Datum: centre of the gearbox's front face; z outward along the wheel's axis, x ahead, y up. Sizes in mm.
- Job: one arm of the sprung frame that carries a waiter robot's drive wheels. The same piece serves left and right.
- Gear motor behind z = 0: 42 across, pilot 25 x 2.5, four M4 threads on a 32 circle.
- Wheel bearing housing: flange 63 across seated at z = 10, spigot 45.94 x 3.5, bored 41, four M4 screws on a 55 circle.
- Cross bar: 30 along x by 12 high, centred at x = 50, ending at z = -5, with M6 threads at x = 41 and 59.
- Pivot at x = 120: flanged bush, 10 outside, flange 1 thick. A fixed block begins at z = 11.2.
- Rubber stop above x = 50, 12.6 across, underside at y = 25; met when the wheel has risen 11.
- Load: up to 240 N upward at z = 40, when a push from the side puts the whole frame's load on one wheel; 3.4 N m drive torque.
- 100 a year.

Motor, bearings, bar and pivot must line up in one piece, so I mill it from 18 mm thick 6061-T6 in two set-ups, one from each face.

- A recess 43 mm across and 8 deep clears the gearbox. A 46 mm seat, 4 deep, takes the housing's spigot. The 6 mm web between them centres the motor's pilot, and the motor's screw heads sink into the front seat.
- The cross bar enters a slot 3 mm deep, so the slot takes the twist and the two M6 screws clamp. The slot's round ends lie beyond the bar's corners, so no sharp corner has to be cut.
- The shank is 36 mm high. Its top then meets the rubber stop after 5.2 degrees, which is 11 mm at the wheel.
- Strength doesn't set the size: 240 N x 50 mm bends the shank with about 3 MPa at the bar, and the wheel's 39 mm offset to the side twists it with about 3 MPa more.
- The outline is symmetrical about its long axis, so the block turned over fits the other side.

The part in FreeCAD (millimetres):

```python
"""Motor block."""

import math

import FreeCAD as App
import Part
from FreeCAD import Vector

CLEAR = {3: 3.4, 4: 4.5, 5: 5.5, 6: 6.6, 8: 9}  # clearance holes
LEAD_IN = 0.5
MOTOR_D = 42
MOTOR_PILOT = 25
MOTOR_PCD = 32
BLOCK_BACK, BLOCK_WEB, BLOCK_FRONT, BLOCK_R, BLOCK_SHANK = -8, 6, 10, 31.5, 36
SPIGOT_D = 46
HOUSING_PCD = 55
PIVOT_AT, CROSS_AT = 120, 50  # ahead of the axles
CROSS_BAR = (30, 12)
CROSS_SEAT = 3
CROSS_PLAY = 0.1
CROSS_SCREWS = 18
BUSH = (10, 10, 15)


def drill(part, at, way, d, depth):
    """A hole square to a plane, to that depth below it."""
    return part.cut(Part.makeCylinder(d / 2, depth + 3, at - way * depth, way))


# Along z, which points outward on the robot; the robot's own up is y
UP = Vector(0, 0, 1)
DOWN = Vector(0, 0, -1)
SIDES = (1, -1)  # ahead of the cross bar's middle, and behind it
BLOCK_SCREWS = [(CROSS_AT + s * CROSS_SCREWS / 2, 0) for s in SIDES]


def lead_in(part, at, way, d):
    """The chamfer at a bore's mouth."""
    return part.cut(Part.makeCone(d / 2 + LEAD_IN, d / 2, LEAD_IN, at, way * -1))


def seat(part, at, way, d, depth):
    part = drill(part, at, way, d, depth)
    return lead_in(part, at, way, d)


def on_circle(d):
    """Four places on a pitch circle, on its diagonals."""
    angles = [math.radians(a) for a in (45, 135, 225, 315)]
    return [(d / 2 * math.cos(a), d / 2 * math.sin(a)) for a in angles]


HOUSING_SCREWS = on_circle(HOUSING_PCD)
MOTOR_SCREWS = on_circle(MOTOR_PCD)


def block_outline():
    """The motor's hub, and a shank that runs ahead to the pivot."""
    r, half, z = 8.4, BLOCK_SHANK / 2, BLOCK_BACK
    # The fillet between hub and shank: its centre, and its ends and middle
    cy = half + r
    cx = math.sqrt((BLOCK_R + r) ** 2 - cy ** 2)
    k = BLOCK_R / (BLOCK_R + r)
    hub_x, hub_y = cx * k, cy * k
    a = (math.atan2(-cy, -cx) - math.pi / 2) / 2
    mid_x, mid_y = cx + r * math.cos(a), cy + r * math.sin(a)

    edges = [
        Part.Arc(Vector(hub_x, hub_y, z), Vector(-BLOCK_R, 0, z), Vector(hub_x, -hub_y, z)),
        Part.Arc(Vector(hub_x, -hub_y, z), Vector(mid_x, -mid_y, z), Vector(cx, -half, z)),
        Part.LineSegment(Vector(cx, -half, z), Vector(PIVOT_AT, -half, z)),
        Part.Arc(Vector(PIVOT_AT, -half, z), Vector(PIVOT_AT + half, 0, z), Vector(PIVOT_AT, half, z)),
        Part.LineSegment(Vector(PIVOT_AT, half, z), Vector(cx, half, z)),
        Part.Arc(Vector(cx, half, z), Vector(mid_x, mid_y, z), Vector(hub_x, hub_y, z)),
    ]
    return Part.Face(Part.Wire([e.toShape() for e in edges]))


def cross_seat():
    r, z = (CROSS_BAR[1] + CROSS_PLAY) / 2, BLOCK_BACK
    x1, x2 = CROSS_AT - CROSS_BAR[0] / 2, CROSS_AT + CROSS_BAR[0] / 2
    edges = [
        Part.LineSegment(Vector(x1, -r, z), Vector(x2, -r, z)),
        Part.Arc(Vector(x2, -r, z), Vector(x2 + r, 0, z), Vector(x2, r, z)),
        Part.LineSegment(Vector(x2, r, z), Vector(x1, r, z)),
        Part.Arc(Vector(x1, r, z), Vector(x1 - r, 0, z), Vector(x1, -r, z)),
    ]
    return Part.Face(Part.Wire([e.toShape() for e in edges]))


MOTOR_RECESS, PILOT_SEAT = MOTOR_D + 1, MOTOR_PILOT + 0.05


def make_motor_block():
    block = block_outline().extrude(UP * (BLOCK_FRONT - BLOCK_BACK))
    block = seat(block, Vector(0, 0, BLOCK_BACK), DOWN, MOTOR_RECESS, -BLOCK_BACK)
    block = seat(block, Vector(0, 0, 0), DOWN, PILOT_SEAT, BLOCK_WEB)
    block = seat(block, Vector(0, 0, BLOCK_FRONT), UP, SPIGOT_D, BLOCK_FRONT - BLOCK_WEB)
    for places, d in ((MOTOR_SCREWS, CLEAR[4]), (HOUSING_SCREWS, 4), (BLOCK_SCREWS, CLEAR[6])):
        for x, y in places:
            block = drill(block, Vector(x, y, BLOCK_FRONT), UP, d, BLOCK_FRONT - BLOCK_BACK)
    block = seat(block, Vector(PIVOT_AT, 0, BLOCK_FRONT), UP, BUSH[0], BLOCK_FRONT - BLOCK_BACK)
    block = block.cut(cross_seat().extrude(UP * CROSS_SEAT)).removeSplitter()

    # The mouth of the cross bar's seat
    mouth = [
        e for e in block.Edges
        if abs(e.CenterOfMass.z - BLOCK_BACK) < 1e-4
        and abs(e.CenterOfMass.x - CROSS_AT) < (CROSS_BAR[0] + CROSS_BAR[1]) / 2
        and abs(e.CenterOfMass.y) < CROSS_BAR[1]
    ]
    return block.makeChamfer(LEAD_IN, mouth)


result = make_motor_block()
Part.show(result)
```
